This shaft carries a teaching robot's arm at the shoulder and joins the arm's yoke to its drive lever. Positions run from the outboard end.

- Yoke: hexagon socket, 23.92 mm across flats, 0–8 mm; bore 19.92 mm, 8–20 mm. Both are press fits.
- Bearings: 20 mm bores at 20–27 and 97.8–109.8 mm.
- Lever sleeve: round bore 16.6 mm from 29.5 mm; hexagon 14.1 mm across flats, 67–95.3 mm, in line with the yoke's. It is squeezed shut by an M3 cross screw at 75 mm, square to two flats.
- End cap: fills the second bearing; its 13.5 mm socket bottoms on the shaft at 107.3 mm. An axial M8 screw reaches 12.4 mm into the shaft.
- The shaft goes in from the outboard side.
- Load: 100 N across the axis, 70 mm outboard of the end; torque 3.1 N m.
- Keep it light. 100 a year.

Assembly from one side sets the order of diameters: a 24 mm hexagon head, a 20 mm journal, a 16 mm shank and a 13.47 mm end, each passing through what the one before it fills. The head bottoms in the yoke, so the shaft holds the yoke endways.

I turn it from 6061-T6 and mill both hexagons. They carry the torque by shape, and the press and the clamp take out the play.

The load bends the shank most just behind the first bearing. The far bearing reacts with 117 N at 74 mm, 8.6 N m. A tube of 16 mm with a 13 mm bore has 227 mm³, so the stress is 38 MPa, far below yield. That allows a hollow shaft: 16 mm bore under head and journal, 13 mm further in, meeting the M8 pilot from the other end. The two larger bores save about 27 g. The thread is 17 mm deep, and a 3.4 mm cross hole passes the clamp screw.

The part in CadQuery (millimetres):

```python
"""Shaft. Along z, with its outboard end at z = 45: hexagon head in the yoke, journal, hollow shank, hexagon in the lever, tapped end"""

import math
import cadquery as cq

M3_CLEAR = 3.4
M8 = 8
M8_TAP_DRILL = 6.8
LARGE_BORE = 20
LARGE_WIDTH = 12
LEAD_IN = 0.4
BRACKET_X0 = 60
BRACKET_X1 = 154.8
RING_HEIGHT = 2
SHAFT_D, SHAFT_FLATS, SHAFT_FLATS_X, SHAFT_END_D, SHAFT_HEAD_FLATS, SHAFT_HEAD = 16, 14, 112, 13.5, 24, 8
SHAFT_BORE, SHAFT_BORE_DEPTH, SHAFT_THREAD, SHAFT_PILOT, SHAFT_CHAMFER, DRILL_POINT = 13, 62, 17, 46, 0.8, 140
SHAFT_MOUTH, SHAFT_MOUTH_DEPTH = 16, 26  # the bore is wider under the head and the journal
SHAFT_END = BRACKET_X1 - 2.5
SHAFT_END_FIT = 0.03
SLEEVE_GAP = 0.5
SLEEVE_PIN_X = 120
YOKE_X0 = 45


def turned(*points):
    """The solid of the profile (radius, z) about z."""
    return cq.Workplane("XZ").polyline(points).close().revolve(360, (0, 0, 0), (0, 1, 0))


def hexagon_d(flats):
    """The diameter over the corners of a hexagon."""
    return 2 * flats / math.sqrt(3)


def point_length(d):
    """The length of a drill's point from diameter d to its tip."""
    return d / 2 / math.tan(math.radians(DRILL_POINT / 2))


SLEEVE_X0, SLEEVE_X1 = BRACKET_X0 + LARGE_WIDTH + RING_HEIGHT + SLEEVE_GAP, BRACKET_X1 - LARGE_WIDTH - RING_HEIGHT - SLEEVE_GAP
JOURNAL_END, FLATS_END = SLEEVE_X0 - 0.5, SLEEVE_X1 - 1


def shaft_profile():
    """Radius and z of the turned outside, from the tapped end to the head."""
    end, shank, journal, c = (SHAFT_END_D - SHAFT_END_FIT) / 2, SHAFT_D / 2, LARGE_BORE / 2, SHAFT_CHAMFER
    return [(end - c, SHAFT_END), (end, SHAFT_END - c), (end, FLATS_END), (shank, FLATS_END - shank + end), (shank, JOURNAL_END + c), (journal, JOURNAL_END + c + shank - journal),
            (journal, YOKE_X0 + SHAFT_HEAD)]


shaft = turned((0, SHAFT_END), *shaft_profile(), (0, YOKE_X0 + SHAFT_HEAD))

flats = (
    cq.Workplane("XY", origin=(0, 0, SHAFT_FLATS_X))
    .circle(SHAFT_D)
    .polygon(6, hexagon_d(SHAFT_FLATS))
    .extrude(FLATS_END - SHAFT_FLATS_X)
)
head = cq.Workplane("XY", origin=(0, 0, YOKE_X0)).polygon(6, hexagon_d(SHAFT_HEAD_FLATS)).extrude(SHAFT_HEAD)

bore_end = YOKE_X0 + SHAFT_BORE_DEPTH
mouth_end = YOKE_X0 + SHAFT_MOUTH_DEPTH
bore = turned(
    (0, YOKE_X0),
    (SHAFT_MOUTH / 2, YOKE_X0),
    (SHAFT_MOUTH / 2, mouth_end),
    (SHAFT_BORE / 2, mouth_end + point_length(SHAFT_MOUTH - SHAFT_BORE)),
    (SHAFT_BORE / 2, bore_end),
    (0, bore_end + point_length(SHAFT_BORE)),
)

thread_end = SHAFT_END - SHAFT_THREAD
pilot_end = SHAFT_END - SHAFT_PILOT
tapped_hole = turned(
    (0, SHAFT_END),
    (M8 / 2 + LEAD_IN, SHAFT_END),
    (M8 / 2, SHAFT_END - LEAD_IN),
    (M8 / 2, thread_end),
    (M8_TAP_DRILL / 2, thread_end),
    (M8_TAP_DRILL / 2, pilot_end),
    (0, pilot_end - point_length(M8_TAP_DRILL)),
)

cross_hole = (
    cq.Workplane("YZ", origin=(0, 0, SLEEVE_PIN_X))
    .circle(M3_CLEAR / 2)
    .extrude(SHAFT_D, both=True)
    .rotate((0, 0, 0), (0, 0, 1), -30)
)

result = shaft.cut(flats).union(head).cut(bore).cut(tapped_hole).cut(cross_hole)
```
